Before a circuit breaker can be withdrawn, its control connectors are lifted off. On each side of the cradle a cam does this through a lever and an upright rod. Design the lever. Sizes in mm from its pivot, and from the wall's inner face.

- Pivot: 12 mm journal, free from 2.8 to 7.2 off the wall.
- Behind: the cam's track, 8.6 wide and 7.7 to 11.7 off the wall, lies 100 behind the pivot and drops 13.2.
- Ahead: the rod, 0.2 to 2.7 off the wall, has a slot 8.6 wide at 106 ahead. It must rise 14.
- Load: an estimated 100 N at the rod, which may fall on one side alone.
- Lock: a drawn-out rail of the breaker holds the rod up, and through the lever this stops the racking crank. The crank's pin shears at 8 N m, which puts an estimated 3,500 N on the rod, all on one side if only one rail is out.
- The cam's shaft lies 100 behind and 38 below. It carries a washer 28 round, 6.4 to 7.7 off the wall.
- Greased, indoors; worked only when the breaker is racked.
- 6,000 a year.

Cam and rod lie in different planes, one on each side of the lever. So the lever is a flat plate between them, with an 8.1 hole at each end for an 8 mm pin that is welded in. One pin points inward to the cam, the other outward to the rod. S355 welds well, and a laser cuts the whole outline; zinc follows the welding.

The arms are 106 and 100, so a drop of 13.2 at the cam becomes the 14 of lift.

The plate is 4 thick, which fits the 4.4 on the journal with 0.4 of play. It is 50 high round the 12.2 pivot hole and tapers to the ends. Lifting gives 100 N x 106 mm / 1,642 mm³ = 6.5 MPa beside that hole, so it stays stiff.

A forced crank sets that height. It gives 3,500 N x 106 mm / 1,642 mm³ = 226 MPa there, and S355 yields at 355. So even with one rail out, the crank's pin shears before the lever bends. A height of 32 would do for lifting, but a forced crank would give 3,500 N x 106 mm / 645 mm³ = 575 MPa and bend the lever first.

The ends have a radius of 9.5. With the rear end fully down, that clears the washer on the cam's shaft by 1.3.

The model, in build123d:

```python
"""Lift lever, from its pivot, with x toward the cam. z = 0 is the plate's face on the cam's side, 7 off the wall."""

from math import acos, atan2, cos, degrees, radians, sin
from build123d import *

def polar(radius, angle):
    return Vector(radius * cos(radians(angle)), radius * sin(radians(angle)))


def heading(way):
    return degrees(atan2(way.Y, way.X))


ORIGIN = Vector(0, 0)
SHEET = 3
MODULE = 2
PINION_TEETH = 22
PINION_R = MODULE * PINION_TEETH / 2
RACK_HIGH = 10
RACK_SHAFT = Vector(280, SHEET + RACK_HIGH - MODULE + PINION_R)
LIFT_LEVER_T = 4
LIFT_R = 38
LIFT_PIN_D = 8
LIFT_PIVOT = Vector(180, RACK_SHAFT.Y + LIFT_R)
ROD_Y = 74


def belt(*wheels):
    """The outline that runs anticlockwise round circles (centre, radius). A negative radius is a hollow, 0 a corner."""
    wheels = [(Vector(centre), radius) for centre, radius in wheels]
    pairs = list(zip(wheels, wheels[1:] + wheels[:1]))
    normals = [heading(b - a) - degrees(acos((ra - rb) / (b - a).length)) for (a, ra), (b, rb) in pairs]
    with BuildSketch() as sketch:
        with BuildLine():
            for k, ((a, ra), (b, rb)) in enumerate(pairs):
                come, go = normals[k - 1], normals[k]
                if ra:
                    turn = (go - come) % 360 if ra > 0 else -((come - go) % 360)
                    ThreePointArc(a + polar(ra, come), a + polar(ra, come + turn / 2), a + polar(ra, go))
                Line(a + polar(ra, go), b + polar(rb, go))
        make_face()
    return sketch.sketch


def discs(d, *centres):
    with BuildSketch() as sketch:
        with Locations(*centres):
            Circle(d / 2)
    return sketch.sketch


def pierce(*sketches):
    extrude([face for sketch in sketches for face in sketch.faces()], 30, both=True, mode=Mode.SUBTRACT)


def holes(d, *centres):
    pierce(discs(d, *centres))


ends = (ROD_Y - LIFT_PIVOT.X, 0), (RACK_SHAFT.X - LIFT_PIVOT.X, 0)
with BuildPart() as lever:
    extrude(belt((ends[0], 9.5), (ORIGIN, 25), (ends[1], 9.5), (ORIGIN, 25)), LIFT_LEVER_T)  # so high round the pivot that a forced crank shears its pin first
    holes(12.2, ORIGIN)
    holes(LIFT_PIN_D + 0.1, *ends)

result = lever.part
```
